- Keeps a thin drive bar square to the end cap of a small soft actuator.
- Datum: the cap's outer face, on the actuator's axis.
- Cap: 5 mm across and 0.16 mm thick, with an upright slot of 0.20 × 0.90 mm on the axis.
- Bar: 0.16 mm thick. Its end, 0.85 mm high, passes through this piece into the cap. Behind that end the bar is 1.25 mm high, and its shoulders need a face to stop on.
- A fillet of glue up to 4.8 mm across must fit round the piece on the cap.
- Cap and bar move together, ±0.4 mm along the axis, at up to 475 Hz, with 0.44 N of thrust.
- A conductive post stands 1.15 mm outboard of the datum at mid-stroke. The cap is at up to 2,000 V; keep 0.4 mm of air at full travel.
- Needed: 80 a year.

By itself the cap grips the bar over only 0.16 mm, so a small error in the glue would tilt it. A second slotted layer lengthens the grip. The post limits its thickness: 1.15 mm less 0.4 mm of travel and 0.4 mm of air leaves 0.35 mm. I take 0.25 mm, which brings the grip to 0.41 mm and still leaves 0.5 mm of air at full travel.

The disc is 3 mm across. That spreads the bar's tilting load over the thin cap, and leaves 0.9 mm all round for the fillet. Its slot is 0.20 × 0.90 mm, the same as the cap's, so one blade through both lines them up while the glue sets. The bar's shoulders, 1.25 mm high, overlap the slot's ends and stop on the outer face.

It is laser-cut carbon-epoxy, stiff and light for a piece that moves with every beat.

The model, in CadQuery:

```python
"""Connector disc. Holds the connector square to the cap."""

import cadquery as cq

CUT_TOLERANCE = 0.01  # on each edge of the slot
PLATE_T = 0.16  # the bar's thickness, and the cap's
GLUE = 0.01  # the least bond line on each face of the bar
MORTISE_W = PLATE_T + 2 * (GLUE + CUT_TOLERANCE)
KEY_PLAY = 0.025
DISC_D = 3
DISC_T = 0.25
TENON_H = 0.85

disc = (
    cq.Workplane("XY")
    .circle(DISC_D / 2)
    .rect(MORTISE_W, TENON_H + 2 * KEY_PLAY)
    .extrude(DISC_T)
)

result = disc
```
